A clear, round box forms the body of an air-driven toy car, and air is drawn through it from front to rear. You are designing its front closure.

It closes one end of a clear PET tube, 66.6 mm outside with a 0.4 mm wall, and is never taken off. The finished box is 38 mm long and the tube 36, and the middle 20 mm of the tube must stay bare for parts that are stuck on. Four outlets at the rear total about 1,010 mm², and the front must not throttle them.

During assembly a motor, 20 x 15 mm in section and 38 long over its shaft, goes in through the front on its two leads. Later a support has to reach the shaft's end the same way. In use both leads, 1.3 mm thick, leave through this opening and move as the box tilts. Children touch the edge. Pupils should see in. 50,000 a year.

The cap must be clear and light. I thermoform it from PET sheet, so the wall is only 0.5 mm and the tool is simple. PET can also be glued to the PET tube with a clear adhesive.

The skirt is 9 mm deep, which leaves the 20 mm between two such caps bare. It is 68 mm outside at the mouth and drafted by 1°. The glue gap to the tube therefore runs from 0.2 mm at the mouth to about 0.06 mm further in, and the cap centres itself.

One round inlet of 41 mm gives 1,320 mm², more than the outlets, and lets the motor through easily.

Inside a 60 mm circle the face is sunk by 0.6 mm, which stiffens the thin sheet. Round the inlet the sheet turns out again to the level of the rim, and the trim cuts it there. The trim alone would leave a raw edge 0.5 mm thick with square corners, facing forward, where children touch it and the leads can rub. So I add a short step after it: with the face supported from behind, a heated ring with a smooth, round-cornered groove is pressed on the edge. It softens the PET, rounds both corners by 0.15 mm and presses any trimming burr into them. No burr may be left.

CAD program (build123d, mm):

```python
"""Front cap."""

from math import radians, tan
from build123d import *

DRAFT = 1
DRUM_D = 68
CAP_H, CAP_ROUND, CAP_WALL, CAP_DISH_D, CAP_DISH = 9, 1, 0.5, 60, 0.6
INLET_D, INLET_ROUND = 41, 0.15  # its edge turns out to the level of the rim, where it is trimmed, then rounded by a heated ring


def slope(angle):
    return tan(radians(angle))


def cap_body(inset, dish):
    """The solid shape of a box cap, inset from its outside, with its floor sunk by dish. Origin: the middle of its mouth."""
    r, top = DRUM_D / 2 - inset, CAP_H - inset
    dish_r = CAP_DISH_D / 2 + inset / 2
    floor = [(dish_r, top), (dish_r - dish, top - dish)] if dish else []
    with BuildPart() as body:
        with BuildSketch(Plane.XZ) as section:
            Polygon((0, 0), (r, 0), (r - top * slope(DRAFT), top), *floor, (0, top - dish), align=None)
            fillet(section.vertices().group_by(Axis.X)[-2], CAP_ROUND - inset)
        revolve(axis=Axis.Z)
    return body.part


def inlet():
    with BuildSketch() as opening:
        Circle(INLET_D / 2)
    return opening.sketch


dish = CAP_DISH
openings = inlet()

outside, inside = cap_body(0, dish), cap_body(CAP_WALL, dish)
with BuildPart() as lid:
    add(outside)
    add(inside, mode=Mode.SUBTRACT)
    if dish:
        with BuildSketch(Plane.XY.offset(CAP_H)):
            add(openings)
            offset(amount=CAP_WALL)
        extrude(amount=-dish)
    extrude(openings, amount=CAP_H, mode=Mode.SUBTRACT)
    # Both corners of the inlet's trimmed edge
    trimmed = lid.edges().group_by(Axis.Z)[-1].filter_by(GeomType.CIRCLE).filter_by(lambda e: e.radius < INLET_D / 2 + 2 * CAP_WALL)
    fillet(trimmed, INLET_ROUND)

result = lid.part
```
